- Keeps rain out of the seam between the two halves of a generator's cast drum.
- The halves close metal to metal on a round land, 137 mm across. Outside the land a gap of exactly 2 mm remains for this part.
- The drum is 145 mm across at the seam. Four screw lugs, 11 mm across, stand on a 74 mm radius, 90 degrees apart, with an M5 screw through each.
- Nothing may bulge far out of the seam or get caught on the land.
- Outdoors for years, in sun and frost, on a drum that runs warm.
- It is laid in by hand. 4,000 a year.

Since the metal land sets the gap, the gasket only has to fill it and press back. Sheet of 2.5 mm in a 2 mm gap is squeezed by 20%, whatever the screws do. EPDM stands weather and warmth, and a flat ring can be cut on a cheap steel-rule die.

The outline follows drum and lugs, 0.2 mm inside their edge, so the squeezed rubber stands out of the seam by only about half a millimetre. The opening is 137.4 mm, which keeps it 0.2 mm clear of the land.

That leaves a band 3.6 mm wide. Round the 5.5 mm screw holes about 2.5 mm remains on both sides. The screws come in last, from below, so it is the land inside that holds the soft ring in place while the upper half is lowered.

The part in OpenSCAD (millimetres):

```openscad
// Seam gasket.

$fn = 360;

SEAM_LAND_D = 137;  // the halves close on a turned land inside the gasket, which is then 20% squeezed
SEAM_GASKET_T = 2.5;
SEAM_GASKET_ROOM = 0.2;
DRUM_D = 145;
LUGS = 4;
LUG_R = 74;
LUG_D = 11;
LUG_ANGLE = -14;
CLEAR = 5.5;  // clearance hole for M5, ISO 273

module at_lugs() {
    for (i = [0 : LUGS - 1])
        rotate(LUG_ANGLE + i * 360 / LUGS)
            translate([LUG_R, 0])
                children();
}

// The drum with its screw lugs, at the seam.
module drum_outline(inset = 0) {
    fillet_r = 3 + inset;
    offset(r = -fillet_r)
        offset(delta = fillet_r)
            union() {
                circle(r = DRUM_D / 2 - inset);
                at_lugs() circle(r = LUG_D / 2 - inset);
            }
}

module gasket() {
    linear_extrude(height = SEAM_GASKET_T, center = true)
        difference() {
            drum_outline(SEAM_GASKET_ROOM);
            circle(r = SEAM_LAND_D / 2 + SEAM_GASKET_ROOM);
            at_lugs() circle(d = CLEAR);
        }
}

gasket();
```
